- Needed: 200 a year of the outer segment of a prosthetic middle finger, its tip 49.5 mm from the middle joint.
- Datum: middle joint axis; z to the tip, palm at -y.
- Inner segment: a nose 10.2 mm wide over its bushes, radius 6.6. Above it a flat end face at z 0, up to y 9.1, stops the straight finger. The joint bends 90°.
- Pivot: 4 mm barrel with 5.6 mm countersunk heads.
- A two-strand tendon loop, 1.2 mm thick, comes round the palm side of the nose at 5.25 mm radius and ends on a 2 mm steel pin with a 4.4 mm countersunk head in this part. It pulls with up to 200 N.
- A return spring of 0.5 mm wire is coiled round the joint axis at 3 mm radius. Its 9 mm leg leans 25° from z toward the back.
- Soft grip pad, exchangeable by hand: a key 8.8 mm wide from z 29 to 46 with side beads at y -1.1, and a 1.8 mm hole at z 38.
- Knocks: 30 N from the front or side, 11 mm short of the tip.

A curved fingertip with a fork, a pad pocket and internal ribs suits powder-printed PA12 at 200 a year. The pivot and pin bores are reamed in line.

The fork is 10.7 mm wide inside. Its back edge lands on the inner segment's end face. A 30 N knock at 38.5 mm gives 1.16 N·m; at 8 mm that is about 144 N on 19 mm², or 8 MPa.

The tendon's pin sits 8.7 mm beyond the joint. If only the fork's cheeks held it, 200 N in the middle of a 10.7 mm span would bend it to more than 600 MPa. Two ribs therefore reach inward and leave a gap of just 3.4 mm for the loop; from y 0 toward the back, the spring's slot widens it to 4 mm.

A slope inside the fork takes the spring's leg. On the palm side the pad's pocket has grooves for its beads. A 2.2 mm peg stands in the pad's 1.8 mm hole and grips it, so the pad snaps on without glue.

The model, in CadQuery:

```python
"""Long distal."""

import math
import cadquery as cq

SEGMENTS = {"short": (27.5, 41), "medium": (31.7, 46), "long": (35, 49.5)}  # knuckle to middle joint, and on to the tip
ANCHOR_PIN = (0.5, 8.7)
ANCHOR_GAP = 1.7
PIN_D = 2
PIN_HEAD = 4.4
PIVOT_D = 4
PIVOT_HEAD = 5.6
PIP_FORK, PIP_HEAD_X, ANCHOR_HEAD_X = 5.35, 7.85, 7.65
NOSE_R = 6.6
FORK_R = 8.4
GROOVE_W = 2
SPRING_WIRE = 0.5
SPRING_R = 3
SPRING_LEG = 9
SPRING_OPEN = 25
DISTAL_ROOT = [(-10, 8, -9.2, 9.1, 3.4), (0, 8, -9, 9.1, 3.4), (9.5, 7.8, -6.6, 8.9, 3.2)]
DISTAL_TIP = [(-25, 7.1, -5.3, 7.2, 2.9), (-17, 6.9, -6.6, 5.3, 2.8), (-11, 6.7, -9, 3.3, 2.7), (-7, 6.3, -10.6, 1.2, 2.5), (-4, 5.5, -11.3, -1.2, 2.3),
              (-1.6, 4, -11, -3.7, 2.1), (-0.3, 1.9, -9.6, -6, 2), (0, 0.6, -8.4, -7.2, 2)]
TIP_SEAT = [(-5.8, -22), (-2.9, -19.5), (-3.1, -15), (-4.2, -10), (-6.6, -4.5), (-10, 1)]  # y, z from the tip
TIP_FLOOR = [(0.9, -21), (-0.3, -11), (-4, -3)]
TIP_KEY = [(4.4, -20.6), (4.4, -7.2), (0, -3.7)]  # x, z from the tip
TIP_BEAD = (-1.1, -19.4, -12)  # y, and from z to z, of the beads on the flanks of the key
BEAD_R = 0.7
BEAD_H = 0.5
PEG_D = 2.2
PEG_Z = -11.5
PEG_TOP = -6.6


def polar(radius, degrees):
    return radius * math.cos(math.radians(degrees)), radius * math.sin(math.radians(degrees))


def flow(rows, count):
    """Rows at even steps on curves that pass through the given ones without overshooting them."""
    steps = [math.hypot(b[0] - a[0], max(abs(v - u) for u, v in zip(a[1:4], b[1:4]))) for a, b in zip(rows, rows[1:])]
    rates = [[(v - u) / h for u, v in zip(a, b)] for a, b, h in zip(rows, rows[1:], steps)]
    slopes = [rates[0], *([2 * p * q / (p + q) if p * q > 0 else 0 for p, q in zip(a, b)] for a, b in zip(rates, rates[1:])), rates[-1]]
    run, out = [0], []
    for h in steps:
        run.append(run[-1] + h)
    for i in range(count):
        s = i * run[-1] / (count - 1)
        k = min(sum(r <= s for r in run), len(steps)) - 1
        t, h = (s - run[k]) / steps[k], steps[k]
        out.append([(1 + 2 * t) * (1 - t) ** 2 * a + t * (1 - t) ** 2 * h * p + t * t * (3 - 2 * t) * b + t * t * (t - 1) * h * q
                    for a, b, p, q in zip(rows[k], rows[k + 1], slopes[k], slopes[k + 1])])
    return out


def oval_point(row, bearing):
    """A point of a full oval section; the bearing runs from the palm side (0) over +x (90) to the back (180)."""
    z, w, y0, y1, n = row
    c, s = polar(1, bearing)
    reach = (abs(c) ** n + abs(s) ** n) ** (-1 / n)
    return cq.Vector(w * s * reach, (y0 + y1) / 2 - c * reach * (y1 - y0) / 2, z)


def hoop(points):
    return cq.Wire.assembleEdges([cq.Edge.makeSpline(points, periodic=True, parameters=list(range(len(points) + 1)))])


def digit_skin(rows):
    """A fingertip's body through rows of z, half width, palm side y, back y and fullness."""
    return cq.Solid.makeLoft([hoop([oval_point(row, 180 + 15 * k) for k in range(24)]) for row in flow(rows, 34)])


def side(half):
    """The plane of a side view (y, z) at x = -half."""
    return cq.Workplane("YZ", origin=(-half, 0, 0))


def curved(curve):
    """All on the palm side of a spline (y, z)."""
    return side(12).spline(curve).lineTo(-20, curve[-1][1]).lineTo(-20, curve[0][1]).close().extrude(24)


length, mouth = SEGMENTS["long"][1], 10

segment = cq.Workplane(obj=digit_skin(DISTAL_ROOT + [(length + z, *rest) for z, *rest in DISTAL_TIP]))
segment = segment.intersect(
    side(12).center(0, 30).rect(30, 60).extrude(24)
    .union(side(12).circle(FORK_R).extrude(24))
)

# Fork
nose_room = side(8).circle(NOSE_R + 0.4).extrude(16)
fork = (
    side(8)
    .polyline([(-15, -12), (15, -12), (15, 0), (2.8, 0), (2.8, mouth + 0.5), (-15, mouth + 0.5)])
    .close()
    .extrude(16)
    .edges(cq.selectors.NearestToPointSelector((0, 2.8, mouth + 0.5)))
    .fillet(2.5)
    .union(nose_room)
)
slot = (
    cq.Workplane("XY", origin=(0, 0, -11))
    .box(2 * PIP_FORK, 28, mouth + 11, centered=(True, True, False))
    .edges("|Y and >Z")
    .fillet(2)
)
segment = segment.cut(slot.intersect(fork))

# Ribs carry the anchor pin close to the tendon
ribs = side(PIP_FORK + 0.5).center(1.1, 8).rect(5.8, 6).extrude(2 * PIP_FORK + 1).cut(nose_room)
anchor_gap = side(ANCHOR_GAP).center(0.15, 7.8).rect(5.9, 7.6).extrude(2 * ANCHOR_GAP).edges("|X and >Z").fillet(2)
segment = segment.union(ribs).cut(anchor_gap)

# The spring's leg bears on this slope
leg = cq.Vector(*polar(1, 90 - SPRING_OPEN))
heel = cq.Vector(leg.y, -leg.x) * (SPRING_R + SPRING_WIRE / 2)
tip = heel + leg * (SPRING_LEG + 0.6)
slope = side(GROOVE_W).polyline([(heel.x, heel.y), (tip.x, tip.y), (0, 10.5), (0, 0)]).close().extrude(2 * GROOVE_W)
segment = segment.cut(slope)

# What the pad takes: all on the palm side of the seat, and the pocket with its pointed end and two grooves
key = TIP_KEY + [(-x, z) for x, z in TIP_KEY[1::-1]]
pocket = (
    cq.Workplane("XZ", origin=(0, 25, length))
    .polyline(key)
    .close()
    .extrude(43)
    .intersect(curved([(y, z + length) for y, z in TIP_FLOOR]))
)
bead_x = TIP_KEY[0][0] + BEAD_H - BEAD_R
beads = (
    cq.Workplane("XY", origin=(0, 0, length + TIP_BEAD[1]))
    .pushPoints([(bead_x, TIP_BEAD[0]), (-bead_x, TIP_BEAD[0])])
    .circle(BEAD_R)
    .extrude(TIP_BEAD[2] - TIP_BEAD[1])
)
room = curved([(y, z + length) for y, z in TIP_SEAT]).union(pocket).union(beads)
segment = segment.cut(room)

# Round peg
peg_round = min(PEG_D / 2 - 0.1, 1)
peg = (
    cq.Workplane("XY", origin=(0, 0, length + PEG_Z))
    .moveTo(0, 1)
    .lineTo(PEG_D / 2, 1)
    .lineTo(PEG_D / 2, PEG_TOP + peg_round)
    .tangentArcPoint((PEG_D / 2 - peg_round, PEG_TOP), relative=False)
    .lineTo(0, PEG_TOP)
    .close()
    .revolve(360, (0, 0), (0, 1))
)
segment = segment.union(peg)

# Bores with 90 degree seats for the heads, and room above them
pivot_seat = PIP_HEAD_X - (PIVOT_HEAD - PIVOT_D) / 2
pivot_bore = (
    cq.Workplane("XY")
    .polyline([
        (-PIP_HEAD_X - 5, 0), (-PIP_HEAD_X - 5, PIVOT_HEAD / 2), (-PIP_HEAD_X, PIVOT_HEAD / 2), (-pivot_seat, PIVOT_D / 2),
        (pivot_seat, PIVOT_D / 2), (PIP_HEAD_X, PIVOT_HEAD / 2), (PIP_HEAD_X + 5, PIVOT_HEAD / 2), (PIP_HEAD_X + 5, 0),
    ])
    .close()
    .revolve(360, (0, 0), (1, 0))
)
pin_bore = (
    cq.Workplane("XY", origin=(0, *ANCHOR_PIN))
    .polyline([
        (-12, 0), (-12, PIN_D / 2), (ANCHOR_HEAD_X - (PIN_HEAD - PIN_D) / 2, PIN_D / 2),
        (ANCHOR_HEAD_X, PIN_HEAD / 2), (ANCHOR_HEAD_X + 5, PIN_HEAD / 2), (ANCHOR_HEAD_X + 5, 0),
    ])
    .close()
    .revolve(360, (0, 0), (1, 0))
)

result = segment.cut(pivot_bore).cut(pin_bore)
```
